- Removable cover on top of a survey drone's body, over the autopilot and power board. 40 a year.
- Datum: centre of the flat seat; x aft, z up.
- The recess around it is 186.8 x 72.8 mm with 18.4 mm corners. The clear opening inside is 150 x 62 mm.
- A foam gasket 3.5 mm wide follows the recess's edge. It is 2 mm thick and must be squeezed to 1.4 mm, with its top at z 0.
- Two M3 threaded inserts at x ±82, faces at z 0.
- The outside continues the body's curved skin, which on the centre line lies about 24 mm above the seat at the front end, 20 mm at the middle and 13 mm at the rear.
- At the middle of the rear edge the body has a finger recess 16 mm across.
- Air load: up to 8 N of suction. Light rain, dust, 0 to 40 °C.
- Opened often in the field. Keep it light; no money for moulds.

The outside is a piece of double-curved skin over a flat seat. Sintered PA12 makes that shape without a mould, and painting matches it to the body.

A solid piece would be up to 24 mm thick, so I hollow it from below and leave a 1.6 mm skin and rim. The outline is 186 x 72 mm with 18 mm corners, which leaves 0.4 mm all round.

Two 10 mm bosses run down to the seat at x ±82. They land on the inserts, so the screws cannot crush the gasket below 1.4 mm. Each screw head sits in a 7 mm well, on a sealing washer and 3 mm of nylon. Two screws are plenty for 8 N, and few screws suit a cover that is opened often.

The wells lie inside the gasket and can hold about 20 mm of water at the front and 10 mm at the rear, which under a bare head would run in through the 3.4 mm holes in their floors. So each head presses down a rubber-faced M3 sealing washer, 1 mm thick and at most 6.5 mm across; an M3 x 8 screw still reaches 4 mm into its insert. After rain the wells must be blotted dry before the screws are undone, or their water runs in.

A nail notch 12 mm wide, 4 mm high and 2.5 mm deep faces the finger recess. The rear wall is thickened to 4.5 mm there, so the notch does not break through.

The part in build123d (millimetres):

```python
"""Avionics hatch. Over the autopilot and the power board"""

import math
from bisect import bisect
from functools import cache
from itertools import accumulate
from build123d import *

POD_WALL = 1.6
FAIRING_RIB = 5
BOOM_Y, BOOM_Z = 425, 343
DIHEDRAL = 5
PUSHER_Z = 285
POD = [(6, 12, 196, 207, 220, 2, 2), (12, 22, 192, 209, 230, 2, 2.2), (26, 33, 189, 212, 240, 2.1, 2.6),
       (55, 44, 187, 217, 252, 2.2, 3.2), (105, 54, 186, 223, 265, 2.3, 3.8), (190, 63, 186, 233, 281, 2.4, 4.2),
       (400, 73, 185, 250, 314, 2.5, 4.4), (530, 77, 186, 258, 332, 2.6, 4.4), (640, 78, 190, 263, 341, 2.6, 4.4),
       (770, 74, 199, 269, 344, 2.6, 4.2), (900, 63, 213, 275, 339, 2.5, 3.8), (1020, 49, 230, 281, 330, 2.3, 3),
       (1114, 35, 250, PUSHER_Z, 320, 2, 2)]
CAMBER, TRAILING_EDGE = 0.03, 0.8
FAIRING_END = -266
FAIRING = [(-400, 530, 1048, 27, 76, 0), (-365, 560, 1042, 26, 60, 0), (-335, 597, 1035, 25, 43, 0),
           (-300, 628, 1029, 23, 31, 0), (FAIRING_END, 647, 1025, 22, 26, 0)]
HATCH_X = 907
HATCH = (186, 72)
HATCH_Z = 319
HATCH_SCREWS = 164
CLEAR = {2: 2.4, 3: 3.4, 4: 4.5, 5: 5.5, 6: 6.6}  # clearance holes
CUT = Mode.SUBTRACT
WING = Pos(0, BOOM_Y, BOOM_Z) * Rot(DIHEDRAL, 0, 0)


def sin(degrees):
    return math.sin(math.radians(degrees))


def cos(degrees):
    return math.cos(math.radians(degrees))


def row_at(rows, t):
    """The row at t, on smooth curves through the rows that never overshoot them."""
    rates = [[(v - u) / (b[0] - a[0]) for u, v in zip(a, b)] for a, b in zip(rows, rows[1:])]
    inner = [[2 * p * q / (p + q) if p * q > 0 else 0 for p, q in zip(a, b)] for a, b in zip(rates, rates[1:])]
    slopes = [rates[0], *inner, rates[-1]]
    k = min(max(bisect([row[0] for row in rows], t) - 1, 0), len(rows) - 2)
    step = rows[k + 1][0] - rows[k][0]
    f = (t - rows[k][0]) / step
    return [(1 - f) ** 2 * ((1 + 2 * f) * a + f * step * p) + f * f * ((3 - 2 * f) * b + (f - 1) * step * q)
            for a, b, p, q in zip(rows[k], rows[k + 1], slopes[k], slopes[k + 1])]


def spread(start, end, count):
    return [start + (end - start) * k / (count - 1) for k in range(count)]


def oval(row, inset=0.0):
    """The cross-section of pod or boom that a row describes."""
    x, half, low, mid, high, above, below = row
    edges = []
    for way, rise, power in ((1, high - mid - inset, above), (-1, low - mid + inset, below)):
        fine = [Vector(x, way * (half - inset) * math.copysign(abs(cos(a)) ** (2 / power), cos(a)),
                       mid + rise * round(sin(a), 9) ** (2 / power)) for a in spread(0, 180, 361)]
        run = [0, *accumulate((b - a).length for a, b in zip(fine, fine[1:]))]
        spots = [(bisect(run, s) - 1, s) for s in spread(0, run[-1], 13)[1:-1]]
        points = [fine[i] + (fine[i + 1] - fine[i]) * ((s - run[i]) / (run[i + 1] - run[i])) for i, s in spots]
        ends = [Vector(0, 0, up * way * run[-1] / 12) for up in (1, -1)]
        edges.append(Edge.make_spline([fine[0], *points, fine[-1]], ends, parameters=list(range(13)), scale=False))
    return Wire(edges)


def hull(rows, count, wall=0.0, span=None):
    """A smooth body along x; with a wall, the room inside it between the two x of span."""
    steps = [math.hypot(b[0] - a[0], b[1] - a[1]) ** 0.6 for a, b in zip(rows, rows[1:])]
    marks = [0, *accumulate(steps)]
    table = [(mark, *row) for mark, row in zip(marks, rows)]
    fine = spread(0, marks[-1], 600)
    places = [row_at(table, t)[1] for t in fine]
    first, last = (fine[bisect(places, x)] for x in span) if span else (0, marks[-1])
    sections = []
    for t in spread(first, last, count):
        row, ahead = row_at(table, t)[1:], row_at(table, t - 0.01)[1:]
        for k, way in ((1, -1), (2, 1), (4, -1)):
            row[k] += way * wall * math.hypot(1, (row[k] - ahead[k]) / (row[0] - ahead[0]))
        sections.append(oval(row))
    return Solid.make_loft(sections)


def foil_point(u, lead, trail, over, under, camber):
    """u runs from -1 at the trailing edge, under the section and round its nose, to 1."""
    chord, f = trail - lead, u * u
    mean = 4 * camber * chord * (f * (1 - f) - 0.21)
    return Vector(lead + chord * f, 0, mean + 2.6 * (over if u > 0 else under) * u * (1 - f) + TRAILING_EDGE / 2 * u * f)


def foil(lead, trail, over, under, camber=0.0, wall=0.0):
    """An aerofoil in the XZ plane; with a wall, the outline inside that wall."""
    shape, end = (lead, trail, over, under, camber), 1.0
    while wall and (foil_point(end, *shape) - foil_point(-end, *shape)).Z < 2 * wall + TRAILING_EDGE:
        end -= 0.001
    points = []
    for u in spread(-end, end, 21):
        along = (foil_point(u + 0.001, *shape) - foil_point(u - 0.001, *shape)).normalized()
        points.append(foil_point(u, *shape) + Vector(along.Z, 0, -along.X) * wall)
    return Wire([Edge.make_spline(points, parameters=list(range(21))), Edge.make_line(points[-1], points[0])])


def wing_body(rows, start, end, count=2, wall=0.0):
    """The wing between two stations; with a wall, the room inside it."""
    stations = [row_at(rows, s) for s in spread(start, end, count)]
    return Solid.make_loft([Pos(0, s, rise) * foil(*shape, CAMBER, wall) for s, *shape, rise in stations], count == 2)


@cache
def pod_hull(wall=0.0):
    return hull(POD, 26, wall, (28, POD[-1][0] - 16) if wall else None)


@cache
def pod_body(wall=0.0):
    """The pod with both wing root fairings."""
    fairing = WING * wing_body(FAIRING, FAIRING[0][0], FAIRING_END - (FAIRING_RIB if wall else 0), 8, wall)
    return pod_hull(wall).fuse(fairing, fairing.mirror(Plane.XZ)).solid()


def pair(distance):
    return [(-distance / 2, 0), (distance / 2, 0)]


def block(xs, ys, zs, mode=Mode.ADD):
    with Locations((min(xs), min(ys), min(zs))):
        Box(*(abs(b - a) for a, b in (xs, ys, zs)), align=Align.MIN, mode=mode)


def barrel(d, start, end, mode=Mode.ADD):
    with Locations((0, 0, (start + end) / 2)):
        Cylinder(d / 2, abs(end - start), mode=mode)


def prism(sketch, start, end, mode=Mode.ADD):
    add([Solid.extrude(Pos(0, 0, start) * face, (0, 0, end - start)) for face in sketch.faces()], mode=mode)


def rounded(size, radius, grow=0.0):
    with BuildSketch() as outline:
        RectangleRounded(size[0] + 2 * grow, size[1] + 2 * grow, radius + grow)
    return outline.sketch


def shell(skin, room, ribs, cuts, pads=None):
    """A printed shell: its skin, hollowed except for the ribs, with pads added and then the cuts made."""
    with BuildPart() as hollow:
        add(room)
        add(ribs.part, mode=CUT)
    with BuildPart() as piece:
        add(skin)
        add(hollow.part, mode=CUT)
        if pads:
            add(pads.part)
        add(cuts.part, mode=CUT)
    return piece.part


home = Pos(-HATCH_X, 0, -HATCH_Z)
with BuildPart() as skin:
    add(home * pod_body())
    prism(rounded(HATCH, 18), 0, 40, Mode.INTERSECT)
with BuildPart() as room:
    add(home * pod_hull(POD_WALL))
    prism(rounded(HATCH, 18, -POD_WALL), -1, 40, Mode.INTERSECT)
with BuildPart() as ribs:
    with Locations(pair(HATCH_SCREWS)):
        barrel(10, -2, 40)
    block((HATCH[0] / 2 - 4.5, HATCH[0]), (-8, 8), (4, 40))
with BuildPart() as cuts:
    block((HATCH[0] / 2 - 2.5, HATCH[0]), (-6, 6), (6, 10))  # nail notch
    with Locations(pair(HATCH_SCREWS)):
        barrel(CLEAR[3], -1, 3)
        barrel(7, 3, 40)  # for the head on its sealing washer

result = shell(skin.part, room.part, ribs, cuts)
```
